The left ends of ten stacked terminal rows, with their alarm lamps and lamp board, need a cover that a fitter can pull off by hand. Datum: bottom of the block, middle of its front plane; x right, y back, z up, in mm. Rows lie at z 11 to 164, every 17.
- Lamps: 2 wide, 5 high, centred on x -72 and 1 above each row's middle, faces at y 0.3.
- Lamp board: x -69.4 to -71, y 5 to 20.4, z 5 to 171. A feed wire, Ø1.2, reaches it from behind at z 169.
- Each row has a peg, 1.1 × 2, at x -69.75, 4.75 below its middle, y 2.2 to 4.7.
- At the same heights, barbed prongs 3 high point forward: x -68.3 to -69.4, tips at y 22.3, barbs inward with their crest at y 24.1.
- Row ends: x -68, front at y 2; behind y 18.5 they step in to x -67. Side walls behind y 31 lie at x -70.3.
- The top lid's tab, top at z 173.3, x to -71.8, y 16.5 to 21.5, must stay down.
- x to -85, z to 200. V-0; two mould slides at most; 20,000 a year.

It is a shallow tray of ABS V0 with 1.5 mm walls, 32 mm deep and 172 mm high, reaching out to x -76. Its top wall lies over the lid's tab.

An inner wall at y 24.6 has ten windows, 3.4 mm high. The prongs pass through them and their barbs snap in front of the wall. Ten barbs share the hold, and as they slope both ways, the strip pulls off forward without a tool. I estimate about 40 N; the first mouldings must confirm it. Near the front, eyes slip over the rows' pegs and keep the long front edge from bowing outward.

A lip across the front covers the row ends to x -67.5. Ten windows of 2.6 × 6 mm in it leave 0.3 mm or more round each lamp. A notch in the inner wall passes the feed wire.

The mould parts at the tray's rim. One slide forms the lamp windows and a second the windows for prongs and pegs, which uses up the two allowed.

The part in FreeCAD (millimetres):

```python
"""Lamp strip."""

import math

import FreeCAD as App
import Part
from FreeCAD import Vector

HEIGHT = 175
ROWS = 10
ROW_PITCH = 17
FIRST_ROW = 11
DRAFT = 0.6
WALL = 1.5
PLAY = 0.2
ROW_Z = [FIRST_ROW + ROW_PITCH * k for k in reversed(range(ROWS))]
BODY_W = 136
FIT = 0.1
EYE_X = (69.1, 70.4)
PEG_Y = 4.7
PEG_Z = -4.75
BASE_W = 134
SIDE_X = 70.3
LOOP_Y = 24.6
PRONG_X = 68.3
PRONG_H = 3
LAMP_STRIP_X = 76
STRIP_D = 32
STRIP_Z = 3
LIP_X, LIP_TOP, LIP_R = 67.5, 172, 7
LOOP_X, EDGE_R = BASE_W / 2 + FIT, 0.6
EYE_Y, EYE_H = PEG_Y - PLAY - WALL, 5.6
LAMP = (2, 7, 5)
LAMP_X = -72
LAMP_RISE = 1
FEED_AT = (15, 169)


def drafted_block(base, depth, tall, length):
    """A block that runs along x from the centre of its base and narrows by the draft."""
    y, z = depth / 2, tall / 2
    inset = abs(length) * math.tan(math.radians(DRAFT))
    block = Part.makeWedge(
        -y, 0, -z, -z + inset, -y + inset,
        y, abs(length), z, z - inset, y - inset,
    )
    turn = -90 if length > 0 else 90
    block.Placement = App.Placement(base, App.Rotation(Vector(0, 0, 1), turn))
    return block


def edges_along_y(shape):
    return [e for e in shape.Edges if abs(e.tangentAt(e.FirstParameter).y) > 0.9]


def loop_windows():
    """Windows for the prongs and, in line with them, holes for the rows' pegs"""
    outer = EYE_X[1]
    tall = PRONG_H + 2 * PLAY
    windows = []
    for inner, y in ((PRONG_X - FIT, LOOP_Y), (EYE_X[0], EYE_Y)):
        for z in ROW_Z:
            corner = Vector(-outer, y - 0.5, z + PEG_Z - tall / 2)
            windows.append(
                Part.makeBox(outer - inner, LOOP_Y + WALL + 1 - y, tall, corner)
            )
    return windows


def front_strip(outer):
    """A shallow tray that covers the ends of the rows and ties them together."""
    inner, tall = SIDE_X + PLAY, HEIGHT - STRIP_Z
    rim = Vector(-inner, STRIP_D / 2, STRIP_Z + tall / 2)
    floor = -(outer - WALL)
    tray = drafted_block(rim, STRIP_D, tall, -(outer - inner))
    back = min(tray.Faces, key=lambda f: f.CenterOfMass.x)
    tray = tray.makeFillet(EDGE_R, back.Edges)
    pocket = drafted_block(
        rim, STRIP_D - 2 * WALL, tall - 2 * WALL, -(outer - inner - WALL)
    )
    loop = drafted_block(
        Vector(floor, LOOP_Y + WALL / 2, (STRIP_Z + 0.5 + LIP_TOP) / 2),
        WALL,
        LIP_TOP - STRIP_Z - 0.5,
        outer - WALL - LOOP_X,
    )
    # an eye for each row's peg
    eyes = [
        drafted_block(
            Vector(floor, EYE_Y + WALL / 2, z + PEG_Z),
            WALL,
            EYE_H,
            outer - WALL - BODY_W / 2 - FIT,
        )
        for z in ROW_Z
    ]
    strip = tray.cut(pocket).multiFuse([loop] + eyes)
    return strip.cut(loop_windows())


def lamp_windows():
    wide, tall = LAMP[0] + 0.6, LAMP[2] + 1
    windows = []
    for z in ROW_Z:
        corner = Vector(LAMP_X - wide / 2, 0, z + LAMP_RISE - tall / 2)
        window = Part.makeBox(wide, WALL + 0.5, tall, corner)
        windows.append(window.makeFillet(0.6, edges_along_y(window)))
    return windows


# lip in front of the rows' ends
lip = Part.makeBox(
    LAMP_STRIP_X - LIP_X, WALL, LIP_TOP - STRIP_Z, Vector(-LAMP_STRIP_X, 0, STRIP_Z)
)
corner_edge = max(
    edges_along_y(lip), key=lambda e: e.CenterOfMass.x * 1000 - e.CenterOfMass.z
)
lip = lip.makeFillet(LIP_R, [corner_edge])
lip = lip.common(
    Part.makeBox(SIDE_X + PLAY, WALL, HEIGHT, Vector(-(SIDE_X + PLAY), 0, 0))
)

# way for the feed wire
feed = Part.makeBox(
    4, 2 * WALL, 2, Vector(-LOOP_X - 2, LOOP_Y - WALL / 2, FEED_AT[1] - 1)
)

result = front_strip(LAMP_STRIP_X).fuse(lip).cut(lamp_windows() + [feed])
result = result.removeSplitter()
Part.show(result)
```
